Each sprung wheel of a tracked robot turns on two ball bearings between the plates of a swing arm. The axle itself stands still.

The requirements, measured from the wheel's middle plane:
- The arm plates' inner faces lie 57.5 mm to each side. Each plate is 4.8 mm thick with a 10.2 mm hole for an M10 x 25 bolt.
- The bearings have a 20 mm bore and are centred 41 mm to each side. Loose distance sleeves fill the space between and beside them.
- The worst load is 4,400 N across the axle, from the track at peak pull in reverse.
- Mud, water and hose-down are normal.
- A workshop must be able to draw the axle out by hand.
- Make 800 a year.

A plain bar does this job, since loose sleeves already place the bearings. It needs no shoulders or grooves.

The axle is 115 mm long, the distance between the plates, and 19.98 mm in diameter, so the 20 mm bearings slide on by hand. Stainless 304 keeps it from rusting into them. The ends are faced and tapped on a lathe, and the bar is then ground centreless to size.

Each end has an M10 thread 24 mm deep. The bolt uses 20 mm of it once it has passed the plate. The thread reaches under the bearing, so I check the hollow section there: 2,200 N at a lever of 16.5 mm is 36 N m, and gives about 49 MPa. A 1 mm chamfer leads the bearings on.

CAD program (build123d, mm):

```python
"""Arm axle."""

from collections import namedtuple
from build123d import *

Turned = namedtuple("Turned", "outside inside edge", defaults=((), 0.5))  # two profiles of (radius, z), and the chamfer
Holes = namedtuple("Holes", "places d depth kind sink", defaults=("plain", 0))  # kind: plain, reamed, tapped; stopped; blind (stopped and tapped)


def steps(z, *lengths):
    """A turned profile from z upward. A length is (diameter, up to z), or (first diameter, last diameter, up to z)."""
    points = []
    for *d, top in lengths:
        points += [p for p in ((d[0] / 2, z), (d[-1] / 2, top)) if [p] != points[-1:]]
        z = top
    return points


OVER = Rot(180, 0, 0)
PITCH = {3: 0.5, 4: 0.7, 5: 0.8, 6: 1, 8: 1.25, 10: 1.5, 12: 1.5, 16: 1.5, 20: 1.5}  # M12 and up: the fine threads of glands
ARM_GAP = 115
POST_D = 19.98


def chamfered(piece):
    """The outside and the inside profile of a turned piece, with each square outer corner chamfered."""
    inside = piece.inside or [(0, piece.outside[0][1]), (0, piece.outside[-1][1])]
    loop, cut = [*piece.outside, *inside[::-1]], []
    for k, corner in enumerate(loop):
        a, b = Vector(loop[k - 1]) - Vector(corner), Vector(loop[(k + 1) % len(loop)]) - Vector(corner)
        size = min(piece.edge, max(round(0.2 * min(a.length, b.length), 1), 0.2))
        square = corner[0] > 0 and b.normalized().cross(a.normalized()).Z > 0.99 and min(a.length, b.length) > 0.45
        cut.append([tuple(Vector(corner) + v.normalized() * size)[:2] for v in (a, b)] if square else [corner])
    count = len(piece.outside)
    return sum(cut[:count], []), sum(cut[count:], [])[::-1]


def half_section(piece):
    outside, inside = chamfered(piece)
    with BuildSketch(Plane.XZ) as section:
        Polygon(*outside, *inside[::-1], align=None)
    return section.sketch


def drill_depth(holes):
    """How deep the tap drill's full diameter goes."""
    return holes.depth + 1.6 * PITCH[holes.d] if holes.kind == "blind" else holes.depth


def drill(*sets):
    """Cuts sets of holes in the piece that is being built. Blind holes end in the drill's point."""
    for holes in sets:
        r, deep = holes.d / 2, drill_depth(holes)
        core = r - PITCH[holes.d] / 2 if holes.kind == "blind" else r
        mouth = [(holes.sink / 2, 0), (r, r - holes.sink / 2)] if holes.sink else [(r, 0)]
        floor = [(core, -holes.depth), (core, -deep)] if holes.kind == "blind" else []
        with BuildSketch(Plane.XZ) as section:
            Polygon((0, -deep - (0.6 * core if holes.kind in ("blind", "stopped") else 0)), *floor[::-1], (r, -holes.depth), *mouth[::-1], (0, 0), align=None)
        tool = revolve(section.sketch, Axis.Z, mode=Mode.PRIVATE)
        with Locations(*holes.places):
            add(tool, mode=Mode.SUBTRACT)


def turned(piece, holes=()):
    """A piece that is turned and then drilled."""
    with BuildPart() as part:
        revolve(half_section(piece), Axis.Z)
        drill(*holes)
    return part.part


def axle(length):
    """Ground bar, tapped M10 at both ends."""
    return Turned(steps(-length / 2, (POST_D, length / 2)), edge=1), [Holes([Pos(0, 0, length / 2), OVER * Pos(0, 0, length / 2)], 10, 24, "blind")]


ARM_AXLE = axle(ARM_GAP)

result = turned(*ARM_AXLE)
```
